This plate closes the oil-filled gear case of a robot's roll axis and carries the rear bearings of two gear shafts. Seen from behind, with the hollow output tube as origin (mm): bearings 52 across and 15 wide at (−155.0, −41.5) and (−236.4, −88.5), loaded with up to 18 and 8 kN; a 125 × 150 × 12 shaft seal round the tube; a dry cable passage, 50 across, at (−156, 84).

The ductile iron case has a flat rim 24 wide, about 510 × 360 overall, joined by the cable passage's wall, which is level with it and 9 thick toward the oil. On the rim's middle line lie 24 evenly spaced M8 threads, every second one for a cover behind the plate, and two 8 mm dowels. Four M5 on a 176 circle hold a cable guard to the plate's rear. The gears have 0.04 of play and warm up by 50 K. The cover must come off without opening the oil room. 400 a year.

The plate must keep two shafts in place while the case warms up, so it should grow like iron. In aluminium the two seats, 94 mm apart, would shift by 94 × 12 × 10⁻⁶ × 50 = 0.06 mm against the case, which adds up to 0.06 × 2 × tan 20° = 0.04 to the gears' play and so doubles it. I use S235, flame-cut and ground on both faces. Bearing seats, seal seat, dowel hole and dowel slot are cut in one set-up.

It lies metal to metal on the rim, with a 2 mm O-ring in a groove, because a gasket would let it creep. Twelve sunk M8 of its own, at 25 kN and friction of 0.12, hold 36 kN against 26. The other twelve holes only let the cover's screws through, so the cover comes off alone.

The thickness is 19 mm: 15 for the bearings, 1 of relief behind the rollers, and 3 left as a closed floor against oil. The second dowel's slot points at the first, so the pair can't jam.

The part in build123d (millimetres):

```python
"""Gear plate."""

import math
from typing import NamedTuple
from build123d import *

SNUG = 0.006  # off the radius of a small bearing's seat, N7
LEAD_IN = 1
DOWEL = (10, 24)  # diameter and length that slotted() assumes if given none; this plate's dowels are 8 across
SLOT_TRAVEL = 1  # a dowel's slot is so much longer than wide
PITCH = {3: 0.5, 4: 0.7, 5: 0.8, 6: 1, 8: 1.25, 10: 1.5, 12: 1.75, 16: 2, 20: 2.5, 24: 3}
CLEAR = {3: 3.4, 4: 4.5, 5: 5.5, 6: 6.6, 8: 9, 10: 11, 12: 13.5, 16: 17.5, 20: 22, 24: 26}
HEAD = {3: 5.5, 4: 7, 5: 8.5, 6: 10, 8: 13, 10: 16, 12: 18, 16: 24, 20: 30}  # ISO 4762
WAYS = {"+X": (1, 0, 0), "-X": (-1, 0, 0), "+Y": (0, 1, 0), "-Y": (0, -1, 0), "+Z": (0, 0, 1), "-Z": (0, 0, -1)}


def on(way, x=0, y=0, z=0):
    """A place whose own z points that way."""
    return Location(Plane((x, y, z), x_dir=WAYS["+Y" if "X" in way else "+X"], z_dir=WAYS[way]))


def polar(r, angle, centre=(0, 0)):
    return centre[0] + r * math.cos(math.radians(angle)), centre[1] + r * math.sin(math.radians(angle))


def spots(place, points):
    return [place * Pos(u, v) for u, v in points]


def ring(place, circle, count, start=None):
    """Places on a bolt circle, half a step off the centre lines unless a start is given."""
    return spots(place, [polar(circle / 2, (180 / count if start is None else start) + 360 * k / count) for k in range(count)])


class Holes(NamedTuple):
    """Like holes. Each place is a mouth, with its z out of the metal."""

    places: list
    d: float
    depth: float
    kind: str = "drill"  # drill, tap, fit (reamed or bored, with a lead-in), slot (a fit across the x of its place only) or mill (flat floor)
    seat: tuple = ()  # counterbore: diameter, depth
    fine: float = 0  # pitch, if not coarse
    passage: float = 0  # how far a port's tap drill runs on

    @property
    def pitch(self):
        return self.fine or PITCH[self.d]

    @property
    def core(self):
        return round(self.d - self.pitch + 0.01, 1)

    @property
    def drilled(self):
        return max(self.depth + 3 * self.pitch, self.passage)


def tapped(places, m, depth, fine=0):
    return Holes(places, m, depth, "tap", (), fine)


def cleared(places, m, depth, sunk=0):
    return Holes(places, CLEAR[m], depth, "drill", (HEAD[m] + 2, sunk) if sunk else ())


def bored(place, d, depth):
    return Holes([place], d, depth, "fit")


def milled(place, d, depth):
    return Holes([place], d, depth, "mill")


def slotted(place, d=DOWEL[0], depth=DOWEL[1] / 2 + 1):
    """For a dowel that only clocks its piece. The slot points at the spigot or dowel that centres the piece"""
    return Holes([place], d, depth, "slot")


def dowel_pair(places, d, depth):
    """A round hole, and a slot that points at it."""
    way = (places[1].inverse() * places[0]).position
    return [bored(places[0], d, depth), slotted(places[1] * Rot(0, 0, math.degrees(math.atan2(way.Y, way.X))), d, depth)]


def outline(points):
    """A closed outline; a third number rounds that corner."""
    path = []
    for before, here, after in zip(points[-1:] + points[:-1], points, points[1:] + points[:1]):
        corner = Vector(here[:2])
        back, ahead = (Vector(before[:2]) - corner).normalized(), (Vector(after[:2]) - corner).normalized()
        half = math.acos(max(-1, back.dot(ahead))) / 2
        if len(here) > 2 and here[2]:
            run, middle = here[2] / math.tan(half), (back + ahead).normalized() * (here[2] / math.sin(half) - here[2])
            path.append((corner + back * run, corner + middle, corner + ahead * run))
        else:
            path.append((corner,))
    edges = []
    for this, following in zip(path, path[1:] + path[:1]):
        if len(this) == 3:
            edges.append(Edge.make_three_point_arc(*this))
        edges.append(Edge.make_line(this[-1], following[0]))
    return upward(edges)


def upward(edges):
    face = Face(Wire(edges))
    return face if face.normal_at().Z > 0 else -face


def pear(big, small, apart):
    """Two circles and their tangents; the small one lies toward -x."""
    angle = 90 + math.degrees(math.asin((big - small) / apart))
    a, b, c, d = polar(big, -angle), polar(big, angle), polar(small, angle, (-apart, 0)), polar(small, -angle, (-apart, 0))
    return upward([Edge.make_three_point_arc(a, (big, 0), b), Edge.make_line(b, c), Edge.make_three_point_arc(c, (-apart - small, 0), d), Edge.make_line(d, a)])


def slot(length, width):
    return Pos((length - width) / 2, 0) * pear(width / 2, width / 2, length - width)


def inset(face, by):
    return upward(face.outer_wire().offset_2d(-by).edges())


def along(face, count, offset=0.5):
    """Points at even steps round an outline, from its far right."""
    wire = face.outer_wire()
    start = max(range(720), key=lambda k: wire.position_at(k / 720).X) / 720
    return [(round(p.X), round(p.Y)) for p in (wire.position_at((start + (k + offset) / count) % 1) for k in range(count))]


def chamfered(profile):
    """A lathe profile of (radius, z); a third number chamfers that corner."""
    points = []
    for before, here, after in zip(profile[-1:] + profile[:-1], profile, profile[1:] + profile[:1]):
        corner = Vector(here[:2])
        ends = [corner + (Vector(other[:2]) - corner).normalized() * here[2] for other in (before, after)] if len(here) > 2 else [corner]
        points += [(p.X, p.Y) for p in ends]
    return points


def spun(profile, rounded=False):
    return Solid.revolve(Plane.XZ * outline(profile if rounded else chamfered(profile)), 360, Axis.Z)


def rise(sketch, place, height, taper=0, mode=Mode.ADD):
    """Extrudes a sketch from that place; a taper narrows it on the way."""
    if taper:
        top = Pos(0, 0, height) * inset(sketch, abs(height) * math.tan(math.radians(taper)))
        loft([place * sketch, place * top], ruled=True, mode=mode)
    else:
        extrude(place * sketch, amount=height, dir=Plane(place).z_dir, mode=mode)


def hole_profile(holes):
    r, point = holes.d / 2, math.tan(math.radians(31))
    if holes.kind == "tap":
        core = holes.core / 2
        return [(0, 0), (r, 0), (r, -holes.depth), (core, -holes.depth), (core, -holes.drilled), (0, -holes.drilled - core * point)]
    if holes.kind == "fit":
        edge = LEAD_IN if holes.d > 25 else LEAD_IN / 2
        return [(0, 0), (r + edge, 0), (r, -edge), (r, -holes.depth), (0, -holes.depth)]
    mouth = [(holes.seat[0] / 2, 0), (holes.seat[0] / 2, -holes.seat[1]), (r, -holes.seat[1])] if holes.seat else [(r, 0)]
    return [(0, 0), *mouth, (r, -holes.depth), (0, -holes.depth - r * point * (holes.kind == "drill"))]


def slot_room(holes):
    mouth = Solid.extrude_taper(Pos(0, 0, -LEAD_IN / 2) * slot(holes.d + SLOT_TRAVEL, holes.d), (0, 0, LEAD_IN / 2), -45)
    return mouth + Solid.extrude(slot(holes.d + SLOT_TRAVEL, holes.d), (0, 0, -holes.depth))


def drill(*patterns):
    for holes in patterns:
        with Locations(*holes.places):
            add(slot_room(holes) if holes.kind == "slot" else spun(hole_profile(holes)), mode=Mode.SUBTRACT)


class Gear(NamedTuple):

    module: float
    teeth: int
    z0: float
    z1: float
    thinned: float = 0  # off each tooth, if it is held closer than usual

    @property
    def tip(self):
        return self.module * (self.teeth / 2 + 1)

    @property
    def root(self):
        return self.module * (self.teeth / 2 - 1.25)

    @property
    def backlash(self):
        return self.thinned or 0.04 * self.module


def centres(a, b):
    return a.module * (a.teeth + b.teeth) / 2


FINE_GROOVE = (2.5, 1.6)
EGG = [(178, -182, 174), (178, 178, 174), (-45, 178, 170), (-322, 72, 50), (-332, -168, 60)]
CASE_RIM = 24
ROOM_CORNER = 6
GEAR_PLATE = 19  # steel, so that it grows with the iron case; it lies on the bare rim under twelve screws of its own, which hold 36 kN by friction
CASE_SCREWS = 12
REAR_SEAL = (125, 150, 12)
THINNED = 0.02
TUBE_GEAR = Gear(3, 90, 184, 236, THINNED)  # the gears' z runs to the rear
SLOW_PINION, SLOW_WHEEL = Gear(3, 17, 182, 237, THINNED), Gear(2, 77, 237, 264, THINNED)
FAST_PINION = Gear(2, 17, 235, 264, THINNED)
BEARINGS_4 = (195, 210, 85)  # the directions from shaft to shaft
SLOW_SPOT = polar(centres(TUBE_GEAR, SLOW_PINION), BEARINGS_4[0])
FAST_SPOT = polar(centres(SLOW_WHEEL, FAST_PINION), BEARINGS_4[1], SLOW_SPOT)
LAY_BEARING = (25, 52, 15)
LAY_RELIEF = (44, LAY_BEARING[2] + 1)  # behind rollers and inner ring: diameter, depth
CABLE_WAY = (-156, 84, 50)  # dry passage through the gear case: x, y, diameter
CASE_SCREW_SPOTS = along(inset(outline(EGG), CASE_RIM / 2), CASE_SCREWS)
PLATE_SCREW_SPOTS = along(inset(outline(EGG), CASE_RIM / 2), CASE_SCREWS, 0)
CASE_PIN_SPOTS = along(inset(outline(EGG), CASE_RIM / 2), 2 * CASE_SCREWS)[1::CASE_SCREWS]


def lay_seats(face, turned=Location()):
    """Reliefs and bearing seats of both lay shafts, in the gear room's floor or in the gear plate."""
    places = [face * Pos(*spot) * turned for spot in (SLOW_SPOT, FAST_SPOT)]
    return [Holes(places, *LAY_RELIEF, "mill"), Holes(places, LAY_BEARING[1] - 2 * SNUG, LAY_BEARING[2], "fit")]


GUARD_SCREWS = (176, 4, 5)
GEAR_PLATE_BACK = Pos(0, 0, GEAR_PLATE)
GEAR_PLATE_WINDOWS = [milled(GEAR_PLATE_BACK, REAR_SEAL[0] + 7, GEAR_PLATE), milled(GEAR_PLATE_BACK * Pos(*CABLE_WAY[:2]), CABLE_WAY[2], GEAR_PLATE)]
GEAR_PLATE_FITS = [bored(on("-Z"), REAR_SEAL[1], REAR_SEAL[2] + 3), *lay_seats(Location(), on("-Z")), *dowel_pair([Pos(*spot) * on("-Z") for spot in CASE_PIN_SPOTS], 8, 12)]
GEAR_PLATE_HOLES = [cleared(spots(GEAR_PLATE_BACK, CASE_SCREW_SPOTS), 8, GEAR_PLATE + 0.5), cleared(spots(GEAR_PLATE_BACK, PLATE_SCREW_SPOTS), 8, GEAR_PLATE + 0.5, 9),
                    tapped(ring(GEAR_PLATE_BACK, *GUARD_SCREWS[:2], 15), 5, 10)]


def gear_room():
    with BuildSketch() as room:
        add(inset(outline(EGG), CASE_RIM))
        with Locations(CABLE_WAY[:2]):
            Circle(CABLE_WAY[2] / 2 + 9, mode=Mode.SUBTRACT)
        with Locations(Pos(*CABLE_WAY[:2]) * Rot(0, 0, 21) * Pos(0, 30)):
            Rectangle(CABLE_WAY[2] + 18, 60, mode=Mode.SUBTRACT)
    return inset(inset(room.sketch.face(), ROOM_CORNER), -ROOM_CORNER)


CASE_SEAL = inset(gear_room(), -4).outer_wire()  # the middle of the gear plate's O-ring

groove = Face(CASE_SEAL.offset_2d(FINE_GROOVE[0] / 2), [CASE_SEAL.offset_2d(-FINE_GROOVE[0] / 2)])
with BuildPart() as plate:
    rise(outline(EGG), Location(), GEAR_PLATE)
    rise(groove, Location(), FINE_GROOVE[1], mode=Mode.SUBTRACT)
    drill(*GEAR_PLATE_WINDOWS, *GEAR_PLATE_FITS, *GEAR_PLATE_HOLES)

result = plate.part
```
